An acid-bath wafer carrier needs a grip at the top of its single upright stem, taken either by one gloved finger or by a plastic hook 15 mm across, which enters square to the carrier's length so that the carrier can swing lengthwise. The stem's end is about 12 mm long in the carrier's length and about 6 mm across, and can be hollowed to suit the grip; above it there is 58 mm of height in the storage box. The grip lifts 5 N and, when the carrier is held level, passes a moment of 220 N·mm in the lengthwise plane, just above liquid at up to 150 °C; 300 are made each year.

A closed ring keeps the hook from slipping off and lets the carrier swing on it. Acid fumes and heat call for fused quartz, which can also be welded to a quartz stem.

It is cut from 6 mm plate, which suits the width of the stem's end. The gloved finger sets the bore: a large man's index finger is about 23 mm wide at the middle joint, some 25 mm in its glove, so an 18 mm bore, ample for the hook, would be 7 mm too small. The 26 mm bore passes the gloved finger with 1 mm to spare and the 15 mm hook with 11 mm, and is far wider than the plate is thick, so it is easily core-drilled. The ring takes 43 mm of the 58 mm of height, and the stem's end is hollowed to its 21.5 mm radius.

An outside diameter of 43 mm leaves 8.5 mm of material all round. Even if one side took the whole 220 N·mm, its section modulus of about 70 mm³ gives roughly 3 MPa, against the 7 MPa I allow. Rim and bore are ground to size, and all four edges get R0.8, so they neither cut a glove nor chip easily. Polishing then removes the grinding marks.

The part in FreeCAD (millimetres):

```python
"""Ring, drawn lying flat about its centre; on the stem it stands upright, its axis (Z here) level and square to the carrier's length."""

import FreeCAD as App
import Part
from FreeCAD import Vector

RING_D = 43
RING_BORE = 26  # passes a large index finger in its glove, about 25
RING_THICK = 6
RING_EDGE_R = 0.8

base = Vector(0, 0, -RING_THICK / 2)
ring = Part.makeCylinder(RING_D / 2, RING_THICK, base)
ring = ring.cut(Part.makeCylinder(RING_BORE / 2, RING_THICK, base))
circles = [e for e in ring.Edges if isinstance(e.Curve, Part.Circle)]
ring = ring.makeFillet(RING_EDGE_R, circles)

result = ring
Part.show(result)
```
